At the end of a robot's swing, a loose steel dog tips aside and catches a stop. This part is the pivot on which the dog turns.

- The dog is 15 mm thick, with a 30 mm eye. It must tip freely by 39° either way and must not lift off.
- Below it is a flat iron lug, 20 mm thick and tapped M20 right through. Take its top face as the datum.
- An M20 x 40 hexagon bolt, 30 mm across flats, comes from above. It must be fully tight without pinching the dog, and must not stick out under the lug.
- In a runaway the dog presses sideways on the pivot with about 70 kN.
- The place is open to dust and damp.
- 700 are needed a year.

The bolt has to clamp something solid while the dog stays loose. A flanged sleeve does this: the bolt presses it on to the lug, and the dog turns round it.

The sleeve is turned from heat-treated 42CrMo4 bar. Its body is 29.6 mm in diameter, which leaves 0.4 mm of play in the eye. Under 70 kN the pressure over the dog's thickness is 70,000 / (29.6 x 15) = 158 MPa, well within this steel.

The body is 15.5 mm high, so the 15 mm dog keeps 0.5 mm of end play however hard the bolt is tightened. A 38 mm collar above it overlaps the eye by 4 mm all round and holds the dog down. The collar is 5 mm thick, which makes the sleeve 20.5 mm long. The 40 mm bolt then has 19.5 mm of thread in the 20 mm lug and ends just inside it. The bore is 20.5 mm. Small chamfers break the edges. Bare steel would rust in the damp and could bind the dog, so the sleeve is blackened, and greased when it is fitted.

CAD program (build123d, mm):

```python
"""Dog sleeve."""

from collections import namedtuple
from build123d import *

Bolts = namedtuple("Bolts", "points size")
DOG_BOLTS = Bolts([(0, 0)], 20)
DOG_T = 15
DOG_EYE = 30
DOG_SLEEVE_L = 20.5
CUTS = []


def note(kind, **sizes):
    CUTS.append(dict(kind=kind, **sizes))


def outline(points, r=0):
    """A sketch through points (u, v) or (u, v, corner radius)."""
    face = Face(Wire.make_polygon([p[:2] for p in points]))
    for p in points:
        radius = p[2] if len(p) > 2 else r
        if radius:
            face = face.fillet_2d(radius, [face.vertices().sort_by_distance((*p[:2], 0))[0]])
    return face


def revolved(plane, profile, mode=Mode.ADD):
    """Revolves points (diameter, z) or (diameter, z, radius) about the plane's normal."""
    sketch = plane.location * Plane.XZ.location * outline([(p[0] / 2, *p[1:]) for p in profile])
    revolve(sketch, Axis(plane.origin, plane.z_dir), mode=mode)


def turned(profile):
    """A lathe profile about z through points (diameter, z) or (diameter, z, chamfer)."""
    spots, points = [Vector(p[0] / 2, p[1]) for p in profile], []
    for k, (p, here) in enumerate(zip(profile, spots)):
        beside = (spots[k - 1], spots[(k + 1) % len(spots)])
        points += [here + (other - here).normalized() * p[2] for other in beside] if len(p) > 2 else [here]
    profile = [(2 * p.X, p.Y) for p in points]
    revolved(Plane.XY, profile)
    note("turned", profile=profile)


bore, d, under = DOG_BOLTS.size + 0.5, DOG_EYE - 0.4, DOG_T + 0.5
with BuildPart() as part:
    turned([(bore, 0, 0.3), (d, 0, 0.3), (d, under), (38, under, 0.3), (38, DOG_SLEEVE_L, 0.5), (bore, DOG_SLEEVE_L, 0.5)])

result = part.part
```
